This is the upright wall of a spraying robot's paint tank. A flat stainless floor closes it below and a ring for the lid above; both are joined to it tightly.

- Contents: at least 40 litres of water-based paint or putty, stirred.
- Room: the cabinet's wall stands 164 mm from the tank's axis. The ring's underside may lie up to 690 mm above the tank's floor.
- Ring: 324 mm outside, 270 mm bore.
- The operator must read the level between 10 and 40 litres from two places: 15 degrees to the left of straight behind, and 10 degrees ahead of the right-hand side. Clear strips are bonded in from inside and need 12 mm of wall all round the window.
- Pails and tools knock against it.
- 150 a year.

A round wall empties and stirs without dead corners, and it carries the paint's pressure without bulging. At 320 mm outside it keeps 4 mm from the cabinet. With 2 mm of wall the inner area is 7.84 dm², so 40 litres stand 510 mm high. I make the shell 625 mm high, which holds 49 litres and leaves room for the stirrer's swirl.

The sheet is 304, for water-based paint. Pressure doesn't set its thickness: 625 mm of putty at 1.5 kg/L gives 0.009 MPa, and 0.009 × 159 / 2 = 0.7 MPa in the wall. Knocks and clean welding do.

It is cut flat by laser, then rolled and seam-welded; the seam goes away from the windows. A laser cuts these only once the shell is round: cut before, they would leave 185 of the sheet's 625 mm to bend, and it would kink there and stay flat where the strips must seat. They are two slots, 18 × 440 mm, from 115 to 555 mm above the floor. They show 9 to 43 litres. Their round ends leave no corner for a crack to start from.

CAD program (FreeCAD, mm):

```python
"""Tank shell."""

import FreeCAD as App
import Part
from FreeCAD import Vector

BAY_TOP = 610
TANK_D = 320
TANK_T = 2
TANK_TOP = 1235
SIGHT_ANGLES = (-15, 100)
SIGHT_W = 18
SIGHT_L = 440
SIGHT_Z = 945


def make_tank_shell():
    height = TANK_TOP - BAY_TOP
    shell = Part.makeCylinder(TANK_D / 2, height)
    shell = shell.cut(Part.makeCylinder(TANK_D / 2 - TANK_T, height))

    r = SIGHT_W / 2
    z0 = SIGHT_Z - BAY_TOP - SIGHT_L / 2
    z1 = z0 + SIGHT_L
    slot = Part.Wire([
        Part.LineSegment(Vector(0, r, z0 + r), Vector(0, r, z1 - r)).toShape(),
        Part.Arc(Vector(0, r, z1 - r), Vector(0, 0, z1), Vector(0, -r, z1 - r)).toShape(),
        Part.LineSegment(Vector(0, -r, z1 - r), Vector(0, -r, z0 + r)).toShape(),
        Part.Arc(Vector(0, -r, z0 + r), Vector(0, 0, z0), Vector(0, r, z0 + r)).toShape(),
    ])
    sight = Part.Face(slot).extrude(Vector(TANK_D, 0, 0))
    for angle in SIGHT_ANGLES:
        shell = shell.cut(sight.rotated(Vector(0, 0, 0), Vector(0, 0, 1), angle))
    return shell


result = make_tank_shell()
Part.show(result)
```
